A lighting panelboard's live chassis hangs in its box on two upright members. Design the right-hand one. Sizes are in mm; x runs outward and y up from midway between its two studs, on its front face, 24 in front of the box's back.

- Studs up to 3/8 inch stand at y ±342.9. Within 20 of each, keep the rearmost 5 free for its foot.
- Five breaker carriers lie on the face, the first at y -74.9, then every 76.2. Each has a 3 mm dowel at x -3.3, and 8.75 above and below it a hook 9 wide and 1.5 thick. The hooks' outer faces lie at x 2.4, and their 0.9 barbs catch 2.25 behind the face.
- 10-32 tapping screws enter at x 0, y -300, -180, -160, -132 and 287.
- Add-on kits need 3.6 holes at x 3.8, the first at y -113, then every 76.2, five in all. Spare 7 holes lie at x 0, y ±323.5.
- A saddle 22.4 wide inside straddles the lower part.
- It bears half of 150 N of breakers and a 10 kg chassis, and earths the front.
- Indoors; 20,000 a year.

The face must stand 24 mm off the box, so the rail is a channel whose 24 mm legs reach the box's back. It is stamped from 2 mm galvanised steel, which conducts to earth without paint in the way.

- **Width.** At 22 mm it has 0.2 mm of play on each side in the saddle.
- **Load.** (150 + 98) / 2 = 124 N. On a single stud of only 1/4 inch that is 124 / (6.35 x 2) = 9.8 MPa.
- **Stud holes.** 12.5 mm leaves 1.5 mm all round a 3/8 inch stud for errors in the box.
- **Hooks.** The 2 mm web leaves 0.25 mm under the barbs. Slots of 3 x 10 mm let the hooks spring inward by the 0.8 mm they need.
- **Ends.** The legs are cut back 6 mm over the last 39 mm, for the studs' feet. A bead 0.8 mm high runs in from each end.
- **Piercing.** Every hole lies in the 14 mm flat between the bends. But the stud holes end only 0.75 mm from a bend, the 3.6 mm holes 1.4 mm and the dowel holes 2 mm. Bending distorts holes that are nearer than about 1.5 times the sheet, 3 mm, so these three kinds are pierced after it. The screws cut their threads in 4.1 mm holes.

The model, in build123d:

```python
"""Right rail. Channel, open to the back. Origin: the middle of its face."""

from collections import namedtuple
from build123d import *

Thread = namedtuple("Thread", "d pitch drill")
INCH = 25.4
UNF10 = Thread(4.83, INCH / 32, 4.1)  # 10-32
SIDES = (-1, 1)
ROW_PITCH = INCH
COVERS, COVER_ROWS = 5, 3
ROWS = COVERS * COVER_ROWS
COVER_PITCH = COVER_ROWS * ROW_PITCH
STACK_LENGTH = ROWS * ROW_PITCH
STACK_BOTTOM = 243
STACK_MID, STACK_TOP = STACK_BOTTOM + STACK_LENGTH / 2, STACK_BOTTOM + STACK_LENGTH
COVER_YS = [(k - (COVERS - 1) / 2) * COVER_PITCH for k in range(COVERS)]
MOUNT_WIDTH, MOUNT_HEIGHT, MOUNT_HOLE = 265.2, 685.8, 12.5
RAIL_LENGTH, RAIL_WIDTH, RAIL_DEPTH = 712, 22, 24
RAIL_T, RAIL_BEND = 2, 2
RAIL_X, RAIL_MID = MOUNT_WIDTH / 2, RAIL_LENGTH / 2
RELIEF_LENGTH, RELIEF_DEPTH = 39, 6
BEAD_LENGTH, BEAD_WIDTH, BEAD_HEIGHT, BEAD_TAPER = 44, 6.5, 0.8, 60
SPARE_HOLE, SPARE_HOLE_Y = 7, 323.5
KIT_HOLE, KIT_HOLE_X = 3.6, 136.4
SNAP_SLOT_WIDTH, SNAP_SLOT_LENGTH, SNAP_SLOT_CORNER = 3, 10, 0.5
DOWEL_X = 129.3
DOWEL_HOLE = 3.4
SEAM = 0.2
FINGER_PITCH = 17.5
FINGER_OUT = 135
NEUTRAL_LEVEL = 116
SUPPORT_SCREW_Y = 60
BONDING_Y = 80
BRACKET_OFFSET = 19
BRACKET_LEVELS = [STACK_BOTTOM - BRACKET_OFFSET, STACK_TOP + BRACKET_OFFSET]
RAIL_LEG = (RAIL_WIDTH - RAIL_T) / 2
RAIL_HALF = [(RAIL_LEG, -RAIL_T / 2), (RAIL_LEG, -RAIL_DEPTH)]


def symmetric(half):
    """An outline from its right half, which is given from the middle outward."""
    return [(-x, *rest) for x, *rest in reversed(half)] + list(half)


def outline(points):
    """A face through the points; a third number is the radius at that corner."""
    points = [tuple(point) for point in points]
    if sum(a[0] * b[1] - a[1] * b[0] for a, b in zip(points, points[1:] + points[:1])) < 0:
        points.reverse()
    with BuildSketch(mode=Mode.PRIVATE) as shape:
        with BuildLine():
            Polyline(*[point[:2] for point in points], close=True)
        make_face()
        for x, y, radius in (point for point in points if any(point[2:])):
            fillet(shape.vertices().sort_by_distance((x, y))[0], radius)
    return shape.sketch.face()


def folded(points, thickness, radius):
    """The section of a sheet along a middle line, each corner bent to the inside radius."""
    path = [Vector(p) for p in points]
    ways = [(b - a).normalized() for a, b in zip(path, path[1:])]
    left, right, bends = [], [], []
    for point, before, after in zip(path, [ways[0], *ways], [*ways, ways[-1]]):
        mitre = Vector(0, 0, 1).cross(before + after) * (thickness / 2 / (1 + before.dot(after)))
        left.append(point + mitre)
        right.append(point - mitre)
        turn = before.cross(after).Z
        if abs(turn) > 1e-6:
            inward = mitre if turn > 0 else -mitre
            bends += [(point + inward, radius), (point - inward, radius + thickness)]
    with BuildSketch(mode=Mode.PRIVATE) as section:
        add(outline(left + right[::-1]))
        for corner, r in bends:
            fillet(section.vertices().sort_by_distance(corner)[0], r)
    return section.sketch.face()


def lengthwise(section, y0, y1, mode=Mode.ADD):
    """Extrudes a section (x, z) from y0 to y1."""
    extrude(Plane.XZ.offset(-y0) * section, amount=y1 - y0, dir=(0, 1, 0), mode=mode)


def holes(places, diameter):
    with Locations(*places):
        Hole(diameter / 2)


RAIL_HOLES = {
    MOUNT_HOLE: [(0, s * MOUNT_HEIGHT / 2) for s in SIDES],
    SPARE_HOLE: [(0, s * SPARE_HOLE_Y) for s in SIDES],
    KIT_HOLE: [(KIT_HOLE_X - RAIL_X, STACK_BOTTOM + k * COVER_PITCH - RAIL_MID) for k in range(COVERS)],
    DOWEL_HOLE: [(DOWEL_X - RAIL_X, STACK_MID + y - RAIL_MID) for y in COVER_YS],  # for the dowels of the breaker carriers
    # For the tapping screws of two brackets, the saddle (neutral support) and a bonding kit
    UNF10.drill: [(0, z - RAIL_MID) for z in BRACKET_LEVELS + [NEUTRAL_LEVEL + y for y in (-SUPPORT_SCREW_Y, SUPPORT_SCREW_Y, BONDING_Y)]],
}
SNAP_SLOTS = [(FINGER_OUT + SEAM / 2 - SNAP_SLOT_WIDTH / 2 - RAIL_X, STACK_MID + y + s * FINGER_PITCH / 2 - RAIL_MID) for y in COVER_YS for s in SIDES]


def bead(face, mode=Mode.ADD):
    """One face of the beads that run in from the ends of a rail."""
    with BuildSketch(Plane.XY.offset(face), mode=Mode.PRIVATE) as feet:
        with GridLocations(0, RAIL_LENGTH, 1, 2):
            SlotOverall(2 * BEAD_LENGTH, BEAD_WIDTH, rotation=90)
    extrude(feet.sketch, amount=BEAD_HEIGHT, taper=BEAD_TAPER, mode=mode)


with BuildPart() as rail:
    lengthwise(folded(symmetric(RAIL_HALF), RAIL_T, RAIL_BEND), -RAIL_MID, RAIL_MID)
    # The legs are cut back over the studs of the box, and a bead stiffens the web there.
    with Locations(*[(0, s * RAIL_MID, -RAIL_DEPTH) for s in SIDES]):
        Box(2 * RAIL_WIDTH, 2 * RELIEF_LENGTH, 2 * RELIEF_DEPTH, mode=Mode.SUBTRACT)
    bead(0)
    bead(-RAIL_T, Mode.SUBTRACT)
    Box(2 * RAIL_WIDTH, RAIL_LENGTH, 3 * RAIL_DEPTH, mode=Mode.INTERSECT)
    for diameter, places in RAIL_HOLES.items():
        holes(places, diameter)
    with BuildSketch():
        with Locations(*SNAP_SLOTS):
            RectangleRounded(SNAP_SLOT_WIDTH, SNAP_SLOT_LENGTH, SNAP_SLOT_CORNER)
    extrude(amount=-RAIL_T, mode=Mode.SUBTRACT)

result = rail.part
```
